A survey drone's pod has a fixed belly and removable covers, which meet in a butt seam along its side. This part joins them from inside at ten places.

- The belly wall is 1.5 mm thick and ends at the seam. The cover wall above it is 1 mm thick. Their outer faces are flush.
- Above and below the seam, the surface curves inward by 0.6 mm in 15 mm.
- The part stays on the belly for good. The cover is held by an M3 screw or hand fastener, 8 mm long, 9 mm above the seam.
- Air loads pull with about 12 N at each screw. A careless hand may pull with 50 N.
- Crews open one of the covers in the field every flying day, so the thread must last.
- 600 are needed a year.

The lug has to fit two walls of different thickness, both curved. Its lower half follows the belly and is bonded there. Its upper half steps out 0.5 mm, the difference between the walls, so the thinner cover is backed and stays flush.

Printing in PA12 gives the curved faces and the step without a tool, which suits 600 small pieces a year.

The lug is 22 mm long and 30 mm high, half of it on each side of the seam. That gives a bond of about 22 × 15 mm. An upward pull of 50 N shears it at 0.15 MPa. An outward one acts 16.5 mm from the bond's middle and levers at the foot with about 0.9 MPa, which is still little for the glue. The upper half is 8 mm deep behind the seam, with a 4 mm hole right through for a heat-set M3 insert, because a thread cut in nylon would wear with daily use. Below the seam nothing is screwed, so the back slopes away to 2.4 mm at the foot.

The part in OpenSCAD (millimetres):

```openscad
// Canopy lug. The seam runs along x at y = 0; y points up, and z out of the pod from the lug's bonded face.

$fn = 96;

POD_WALL = 1.5;
COVER_WALL = 1;
COVER_STEP = POD_WALL - COVER_WALL;  // inside the pod, at its widest line
BOND = 0.1;  // glue line
LUG_LENGTH = 22;
LUG_HEIGHT = 30;
LUG_DEPTH = 8;
LUG_RISE = 9;
INSERT_D = 4;

sag = 0.6;
eps = 0.01;
steps = 24;  // segments in each arc

// Points of an arc that leaves its start level and falls by drop over run.
function level_arc(start, run, drop) =
    let (r = (run * run + drop * drop) / (2 * drop))
    [for (i = [0:steps])
        let (x = run * i / steps)
        start + [x, sqrt(r * r - x * x) - r]];

// The lug's section, y across and z up.
module section() {
    lower = level_arc([0, 0], -LUG_HEIGHT / 2, sag);
    upper = level_arc([BOND, COVER_STEP], LUG_HEIGHT / 2 - BOND, sag);
    polygon(concat(
        [for (i = [steps:-1:0]) lower[i]],
        upper,
        [
            [LUG_HEIGHT / 2, -LUG_DEPTH],
            [0, -LUG_DEPTH],
            [-LUG_HEIGHT / 2, -sag - 2.4]
        ]
    ));
}

difference() {
    rotate([90, 0, 90])
        linear_extrude(height = LUG_LENGTH, center = true)
            section();

    // M3 heat-set insert
    translate([0, LUG_RISE, -LUG_DEPTH - eps])
        cylinder(d = INSERT_D, h = LUG_DEPTH + COVER_STEP + 2 * eps);
}
```
